When a small camera drone lands on its back, two upright rails must keep its lens off the ground. Design the rail; left and right are the same part, 2,000 a year.

Datum: the deck's top face, y aft from the rotors' middle.

- The deck is 3.5 mm thick. Its slots are 2.75 wide with 6 mm of straight length, centred at y -82 and 37.5.
- M3 x 8 screws come up through the deck at y -74 and 29 and stand 4.5 mm above it. Thin M3 nuts, 5.5 across and 1.6 high, take them.
- An M3 screw through the rail at y -46.3, height 27, holds a cross tie.
- The lens tilts about a pivot at y -79.3, 6.6 below the deck's top face, and its rim swings 15.7 from it: forward to y -95 and, at full tilt, up to a height of 8. The propeller guard's front edge lies at y -106.5, 20.5 below the deck.
- An M5 thumbscrew at y -73.2, height 11.7, must be reached from the side.
- A 20 mm battery strap passes over the top at y -1.
- Height over the deck: 60 mm at most. Craft mass up to 800 g. Seawater.

The rail is a flat profile routed from 2.5 mm phenolic laminate, 136.5 mm long. Its front reaches y -93.5 at a height of 18. A line from there to the guard's edge passes about 6 mm in front of the lens, so flat ground cannot touch it. The top peaks at 42.9 mm near the nose and falls to about 30 at the rear.

Three windows take out mass and leave slanting members between them. The front window also opens the way to the thumbscrew, but not for a usual knob. The screw's mount ends 12.2 mm inside the rail, less than the screw is long, so the head must pass through the window, whose lower edge lies only 4.7 mm under the screw's axis. A knob over 9.4 mm across does not go in. Nor can the edge drop to let it in, for the slot of a deck screw ends 1.7 mm below. The mount's designer is therefore asked to put an M5 cap screw of the same length in the thumbscrew's place: its 8.5 mm head passes 0.45 mm above the edge, and a 4 mm key, which the pilot must carry, turns it from the side. The model below shows the rail alone.

Two tabs, 3.2 mm deep, stop 0.3 mm short of the deck's underside. Round reliefs beside them let the rail's foot sit flat. Sheet this thin holds no thread across its edge, so each screw pulls on a nut slid into a pocket 5.75 mm wide, with 1.5 mm of laminate under it. The screw's slot runs up to 5.3 mm and clears its tip by 0.8.

The part in build123d (millimetres):

```python
"""Side rail. Lies flat: x is the craft's y, y the height over the deck."""

import math
from build123d import *

M3_CLEAR = 3.2
NUTS = {3: (5.5, 2.4), 2: (4, 1.6)}  # ISO 4032: across flats, high
ROUTED_PLAY = 0.25
RAIL_T = 2.5
RAIL_CREST, RAIL_SHOULDER = (-68, 43.2), (30.5, 30.4)
RAIL_FOOT = (-88.5, 43)
RAIL_NUTS, RAIL_TABS, TAB_L, TAB_DEPTH = (-74, 29), (-82, 37.5), 6, 3.2
NUT_FLOOR, NUT_ROOM, SCREW_ROOM, RELIEF_R, NUT_RELIEF_R = 1.5, 2.6, 5.3, 0.8, 0.55
CROSS_AT = (-46.3, 27)
# The first window passes the 8.5 head of the camera's M5 cap screw, at y -73.2 and height 11.7
RAIL_WINDOWS = [
    [(-85.5, 5.5, 1.1), (-82.3, 5.5, 1.1), (-80.5, 7, 1.1), (-68, 7, 1.1), (-66.2, 5.5, 1.1), (-62.8, 5.5, 2), (-49, 36, 4), (-66.5, 38.4, 3.5), (-89.4, 18, 2)],
    [(-57.8, 5.5, 1.5), (-13.5, 5.5, 1.5), (-41.6, 27, 1.1), (-44.6, 23.2, 3), (-49.4, 24, 1.1)],
    [(-5.2, 5.5, 2), (21.5, 5.5, 1.1), (23.3, 7, 1.1), (36.6, 7, 1.5), (26.8, 26, 2), (-46.6, 35.7, 1.8)],
]


def outline(corners):
    """A face from (x, y, radius) corners."""
    points, runs = [Vector(c[0], c[1]) for c in corners], []
    for k, corner in enumerate(corners):
        at, radius = points[k], corner[2] if len(corner) > 2 else 0
        back, on = (points[k - 1] - at).normalized(), (points[(k + 1) % len(points)] - at).normalized()
        half = math.radians(back.get_angle(on)) / 2
        reach = radius / math.tan(half)
        runs.append((at + back * reach, at + (back + on).normalized() * (radius / math.sin(half) - radius), at + on * reach, radius))
    edges = []
    for (start, middle, end, radius), following in zip(runs, runs[1:] + runs[:1]):
        if radius:
            edges.append(Edge.make_three_point_arc(start, middle, end))
        if (following[0] - end).length > 1e-6:
            edges.append(Edge.make_line(end, following[0]))
    face = Face(Wire(edges))
    return face if face.normal_at().Z > 0 else -face


def flipped(corners):
    return [(-c[0], *c[1:]) for c in reversed(corners)]


def symmetric(half):
    return outline(half + flipped([c for c in half if c[0]]))


flats = NUTS[3][0] + ROUTED_PLAY
with BuildPart() as rail:
    with BuildSketch():
        add(outline([(RAIL_FOOT[0], 0, 1), (RAIL_FOOT[1], 0, 1), (RAIL_FOOT[1], 6, 3), (*RAIL_SHOULDER, 3), (*RAIL_CREST, 6), (-94.2, 19.5, 5)]))
        with Locations([(y, 0) for y in RAIL_TABS]):
            RectangleRounded(TAB_L, 2 * TAB_DEPTH, 0.6)
        with Locations([(y + s * (TAB_L / 2 + RELIEF_R), 0) for y in RAIL_TABS for s in (-1, 1)]):
            Circle(RELIEF_R, mode=Mode.SUBTRACT)
        add([outline(window) for window in RAIL_WINDOWS], mode=Mode.SUBTRACT)
        with Locations([(y, 0) for y in RAIL_NUTS]):
            RectangleRounded(M3_CLEAR, 2 * SCREW_ROOM, 0.6, mode=Mode.SUBTRACT)
        with Locations([(y, NUT_FLOOR) for y in RAIL_NUTS]):
            add(symmetric([(flats / 2, 0), (flats / 2, NUT_ROOM, RELIEF_R)]), mode=Mode.SUBTRACT)
            with Locations([(s * flats / 2, NUT_RELIEF_R) for s in (-1, 1)]):  # cutter reliefs beside the nut's seat
                Circle(NUT_RELIEF_R, mode=Mode.SUBTRACT)
    extrude(amount=RAIL_T)
    with Locations(CROSS_AT):
        Hole(M3_CLEAR / 2)

result = rail.part
```
